Each eyepiece of a binocular tube swings on an arm to suit the distance between the user's eyes. Design this arm. It holds a prism that carries the light from the pivot to the eyepiece, 28 mm away. Heights are from the tube's face, and plan sizes from the pivot's axis.

- Pivot: journal 19.98 mm up to height 4.8, then a flange 23.2 mm across up to 7.3. An O-ring of 1 mm cord lies under the flange and gives the friction.
- Prism: 18 mm wide and high, 46 mm long with round ends, its underside at 7.5.
- Eyepiece: on a 2 mm lid, with three M2.5 screws that reach 4 mm into the arm, evenly spaced 13.5 mm from its axis, one of them farthest from the pivot.
- Stop pin: 3 mm, 15 mm from the pivot, 2.5 mm high, on the arm's centre line at mid-swing; swing 28 degrees.
- The opposite arm's pivot is 28 mm away.
- The arms hang from their pivots under a ledge of the tube, 14 mm from the pivots' axes.

Dust must stay out. Four per microscope, 2,000 a year.

The arm is a closed box round the prism. The opposite pivot, 28 mm away, limits the pivot's end to a radius of 13.6 mm, which keeps 0.8 mm between the two arms and 0.4 mm under the tube's ledge. The eyepiece's end has a radius of 20 mm, to give its screws metal.

The height is 26 mm: the prism ends at 25.5 and the lid closes just above it. The prism's pocket is 18.2 mm wide with round ends, so a plain end mill cuts it and the prism lies 0.1 mm free at each side for bonding.

At the pivot a 4 mm web with a reamed 20.03 mm hole turns on the journal. The flange presses the O-ring on this web from a gap of 0.8 mm, which squeezes the 1 mm cord and holds the eyepiece where it is set. The cord lies between 20 and 22 mm, right beside the hole. A lead-in of 0.5 mm opens the hole to 21.03 mm at the top of the web and leaves the inner half of the cord without a seat, so the edge is only broken, by 0.1 mm, which opens it to 20.23 mm. A curved slot, 3 mm deep in the underside, meets the stop pin at both ends of the swing.

It is milled from 6061-T6 plate: pocket, bore and threads from above, the slot from behind.

The part in build123d (millimetres):

```python
"""Eye holder."""

import math
from typing import NamedTuple
from build123d import *

LEAD_IN = 0.1  # only a broken edge: the O-ring's seat begins right beside the reamed hole
PITCH = {2: 0.4, 2.5: 0.45, 3: 0.5, 4: 0.7, 5: 0.8, 6: 1, 8: 1.25, 10: 1.5, 12: 1.75, 16: 2}
POINT = 0.5 / math.tan(math.radians(70))  # height of a drill's point over its diameter
ADD = Mode.ADD
CUT = Mode.SUBTRACT
PX = (1, 0, 0)
PY = (0, 1, 0)
PZ = (0, 0, 1)


def polar(radius, degrees, about=(0, 0)):
    return about[0] + radius * math.cos(math.radians(degrees)), about[1] + radius * math.sin(math.radians(degrees))


def ring(radius, count, z, first=0):
    return [(*polar(radius, first + 360 * k / count), z) for k in range(count)]


def oblong(xs, ys, r=0):
    return [(xs[0], ys[0], r), (xs[1], ys[0], r), (xs[1], ys[1], r), (xs[0], ys[1], r)]


def both_ways(half):
    return -half, half


def level(z):
    return Plane.XY.offset(z)


def facing(at, way):
    """The place that turns a piece's z into way, with its origin at a point."""
    return Location(Plane(at, x_dir=PX if abs(way[0]) < 0.999 else PY, z_dir=way))


def bends(corners, closed=True):
    """Lines and arcs through corners (x, y) or (x, y, radius)."""
    points, runs, edges = [Vector(*c[:2]) for c in corners], [], []
    for k, (corner, at) in enumerate(zip(corners, points)):
        if len(corner) < 3 or not corner[2]:
            runs.append((at, None, at))
            continue
        back, on = (points[k - 1] - at).normalized(), (points[(k + 1) % len(points)] - at).normalized()
        half = math.radians(back.get_angle(on)) / 2
        reach, rise = corner[2] / math.tan(half), corner[2] / math.sin(half) - corner[2]
        runs.append((at + back * reach, at + (back + on).normalized() * rise, at + on * reach))
    for k, (start, middle, end) in enumerate(runs):
        if middle is not None:
            edges.append(Edge.make_three_point_arc(start, middle, end))
        following = runs[(k + 1) % len(runs)][0]
        if (closed or k + 1 < len(runs)) and (following - end).length > 1e-6:
            edges.append(Edge.make_line(end, following))
    return Wire(edges)


def turn_sense(corners):
    return math.copysign(1, sum(a[0] * b[1] - b[0] * a[1] for a, b in zip(corners, corners[1:] + corners[:1])))


def outline(corners):
    return Face(bends(corners if turn_sense(corners) > 0 else corners[::-1]))


def pad(plane, corners, depth, taper=0, edge=0, both=False, mode=ADD):
    """An outline extruded from its plane, with draft and a rounded far edge."""
    with BuildPart() as feature:
        with BuildSketch(plane):
            add(outline(corners))
        extrude(amount=depth, taper=taper)
        if edge:
            fillet(feature.faces().filter_by(plane).sort_by(Axis(plane.origin, plane.z_dir))[-1].edges(), edge)
        if both:
            mirror(about=plane)
    add(feature.part, mode=mode)


def turned(profile, place=Location(), mode=ADD):
    """Corners (radius, z) revolved about z."""
    with BuildPart() as feature:
        with BuildSketch(Plane.XZ):
            add(outline(profile))
        revolve(axis=Axis.Z)
    add(feature.part.moved(place), mode=mode)


def rod(at, way, d, length, end_d=None, mode=ADD):
    turned([(0, 0), (d / 2, 0), ((end_d or d) / 2, length), (0, length)], facing(at, way), mode)


def arc_slot(plane, about, radius, middle, sweep, width, depth):
    with BuildSketch(plane) as slot:
        with BuildLine(mode=Mode.PRIVATE) as line:
            CenterArc(about, radius, middle - sweep / 2, sweep)
        SlotArc(line.edge(), width)
    extrude(slot.sketch, amount=depth, dir=plane.z_dir, mode=CUT)


def stop_slot(plane, about, radius, middle, sweep, pin, depth):
    """The way of a stop pin: it is 0.5 clear at each side, and meets only the ends."""
    arc_slot(plane, about, radius, middle, sweep - 2 * math.degrees(0.48 / radius), pin + 1, depth)


def hole(at, way, d, depth, kind="drill", pitch=0):
    """kind: drill, flat, tap, ream, bore or sink; way points out of the mouth."""
    pitch = pitch or (PITCH[d] if kind == "tap" else 0)
    r, core = d / 2, (d - pitch) / 2
    mouth = [(0, 0), (r + LEAD_IN, 0), (r, -LEAD_IN), (r, -depth)]
    shapes = {
        "drill": [(0, 0), (r, 0), (r, -depth), (0, -depth - POINT * d)],
        "flat": [(0, 0), (r, 0), (r, -depth), (0, -depth)],
        "tap": [(0, 0), (r, 0), (r, -depth), (core, -depth), (core, -depth - 2 * pitch), (0, -depth - 2 * pitch - POINT * 2 * core)],
        "ream": mouth + [(r - 0.1, -depth), (r - 0.1, -depth - 1), (0, -depth - 1 - POINT * (d - 0.2))],
        "bore": mouth + [(0, -depth)],
        "sink": [(0, 0), (r, 0), (0, -r)],
    }
    turned(shapes[kind], facing(at, way), CUT)


class Screws(NamedTuple):
    """A set of like screws. seats: where the heads bear; way: toward the heads; grip: what they clamp."""
    kind: str
    d: float
    length: float
    way: tuple
    grip: float
    seats: list

    def points(self, down=0.0):
        return [Vector(seat) - Vector(self.way) * down for seat in self.seats]

    def mirrored(self):
        return self._replace(way=(self.way[0], -self.way[1], self.way[2]), seats=[(x, -y, z) for x, y, z in self.seats])


def tap(screws, depth=None):
    """Tapped holes, 1.5 pitches deeper than the screws reach."""
    for mouth in screws.points(screws.grip):
        hole(mouth, screws.way, screws.d, depth or screws.length - screws.grip + 1.5 * PITCH[screws.d], "tap")


PIVOT_BASE = 28
EYE_ARM = 28
EYE_SPACING = (55, 75)
HOLDER_T, HOLDER_R, EYE_LID_T, PIVOT_SEAT, EYE_STOP_R, EYE_STOP_D = 26, (13.6, 20), 2, 4, 15, 3
RHOMB = 18
RHOMB_SEAT = 7.5
SLEEVE_FLANGE = 6
SLEEVE_SCREWS = Screws("Cap", 2.5, 12, PZ, SLEEVE_FLANGE + EYE_LID_T, ring(13.5, 3, SLEEVE_FLANGE))


def eye_swing(spacing):
    """How far an eyepiece's arm stands out from the plumb."""
    return math.degrees(math.asin((spacing - PIVOT_BASE) / 2 / EYE_ARM))


def holder_outline(thickness):
    """It turns about z, and the eyepiece lies at +x."""
    small, large = HOLDER_R
    lean = math.degrees(math.acos((small - large) / EYE_ARM))
    with BuildSketch() as plan:
        Circle(small)
        with Locations((EYE_ARM, 0)):
            Circle(large)
        add(outline([polar(small, lean), polar(small, -lean), polar(large, -lean, (EYE_ARM, 0)), polar(large, lean, (EYE_ARM, 0))]))
    with BuildPart() as body:
        extrude(plan.sketch, amount=thickness)
    return body.part


def sleeve_screws(lid):
    """In the frame of a piece on which the lid's top is at that height."""
    return SLEEVE_SCREWS._replace(seats=[(x + EYE_ARM, y, z + lid) for x, y, z in SLEEVE_SCREWS.seats])


half = RHOMB / 2 + 0.1
with BuildPart() as holder:
    add(holder_outline(HOLDER_T))
    pad(level(RHOMB_SEAT), oblong((-half, EYE_ARM + half), both_ways(half), half - 0.01), HOLDER_T, mode=CUT)
    rod((0, 0, PIVOT_SEAT), PZ, 23.6, HOLDER_T, mode=CUT)
    stop_slot(level(0), (0, 0), EYE_STOP_R, 0, eye_swing(EYE_SPACING[1]) - eye_swing(EYE_SPACING[0]), EYE_STOP_D, PIVOT_SEAT - 1)
    hole((0, 0, PIVOT_SEAT), PZ, 20.03, PIVOT_SEAT + 1, "ream")
    tap(sleeve_screws(HOLDER_T + EYE_LID_T))

result = holder.part
```
